- Job: ties together the tops of six radial arms in a drone's hub, so that their bending moment does not reach the plastic body.
- Datum: the craft's upright axis; z = 0 on the arms' top faces.
- Arms: every 60 degrees from +x, starting at radius 98 mm. Each top has 4 mm pin holes at radii 104 and 130 and M3 threads at 112 and 138.
- Load: each arm pushes inward with up to 2,060 N, all six together.
- On each arm a 5 mm hexagonal post stands at radius 148.
- Four leg bosses, 25 mm across, rise past this level at x ±107, y ±66.
- A cable trestle stands on the part: foot 51 x 8 mm, centred at y = 76, M3 screws at x ±21.
- A twelve-sided circuit board, 132 mm across flats, is lowered through the middle afterwards.
- Damp air, some spray residue. 3,000 a year.

Six equal inward pushes suit a hexagon with its corners at the arms. Each straight side then carries 2,060 N in plain compression, with no bending.

I cut it from 3.04 mm 6061-T6 sheet by laser and anodise it. The sides are 16 mm wide: 2,060 / (16 x 3.04) = 42 MPa, and 54 MPa beside the trestle's 3.4 mm holes. Yield is about 276 MPa, but a side this thin would buckle first. It is 88 mm long from corner to corner; with its ends free to tilt, it buckles at π² x 69,000 x (16 x 3.04³ / 12) / 88² = 3,300 N, 1.6 times the load. The tongues, screwed to the arms, hinder that tilt, so 1.6 is the low estimate.

A tongue runs out along each arm, 18 mm wide at the root and 12 mm at its end. At the first pin hole it sees 2,060 / (14 x 3.04) = 48 MPa. It stops at radius 144, about 1 mm short of the post.

The opening is 136 mm across flats, so the board passes with 2 mm a side. The pin holes are drilled to 4 mm in a jig after cutting, because they locate the arms and carry the force. The screw holes are 3.4 mm and only clamp.

CAD program (CadQuery, mm):

```python
"""Top frame. The hub's upper chord, pinned and screwed on top of the six arms: their thrust squeezes it with 2060 N."""

import math
import cadquery as cq

M3_CLEAR = 3.4
ARM_COUNT = 6
ARM_ANGLES = [k * 360 / ARM_COUNT for k in range(ARM_COUNT)]
ROOT_PINS = (104, 130)
ROOT_SCREWS = (112, 138)
ROOT_PIN_D = 4
FRAME_T, FRAME_OPENING, FRAME_RING, TONGUE_ROOT, TONGUE_TIP, TONGUE_END = 3.04, 68, 16, 18, 12, 144
HOLDER_SCREW_X = 21
HOLDER_Y = FRAME_OPENING + FRAME_RING / 2


def polar(r, degrees):
    return r * math.cos(math.radians(degrees)), r * math.sin(math.radians(degrees))


HOLDER_SPOTS = [(side * HOLDER_SCREW_X, HOLDER_Y) for side in (1, -1)]
PIN_SPOTS = [polar(r, a) for a in ARM_ANGLES for r in ROOT_PINS]
SCREW_SPOTS = [polar(r, a) for a in ARM_ANGLES for r in ROOT_SCREWS]


def frame_outline():
    """A hexagon whose sides run straight from arm to arm, with a tongue along each arm."""
    root = (FRAME_OPENING + FRAME_RING - TONGUE_ROOT / 4) / math.cos(math.radians(30))
    half = [(root, TONGUE_ROOT / 2), (ROOT_PINS[0] + 10, TONGUE_ROOT / 2), (TONGUE_END, TONGUE_TIP / 2)]
    tongue = [(r, -y) for r, y in half] + half[::-1]
    return [polar(math.hypot(x, y), a + math.degrees(math.atan2(y, x))) for a in ARM_ANGLES for x, y in tongue]


opening = (
    cq.Workplane("XY")
    .polygon(ARM_COUNT, 2 * FRAME_OPENING / math.cos(math.radians(30)))
    .extrude(FRAME_T)
    .edges("|Z")
    .fillet(20)
)

frame = (
    cq.Workplane("XY")
    .polyline(frame_outline())
    .close()
    .extrude(FRAME_T)
    .edges("|Z")
    .fillet(4)
    .cut(opening)
    .faces(">Z")
    .workplane(origin=(0, 0, 0))
    .pushPoints(SCREW_SPOTS + HOLDER_SPOTS)
    .hole(M3_CLEAR)
    .faces(">Z")
    .workplane(origin=(0, 0, 0))
    .pushPoints(PIN_SPOTS)
    .hole(ROOT_PIN_D)
)

result = frame
```
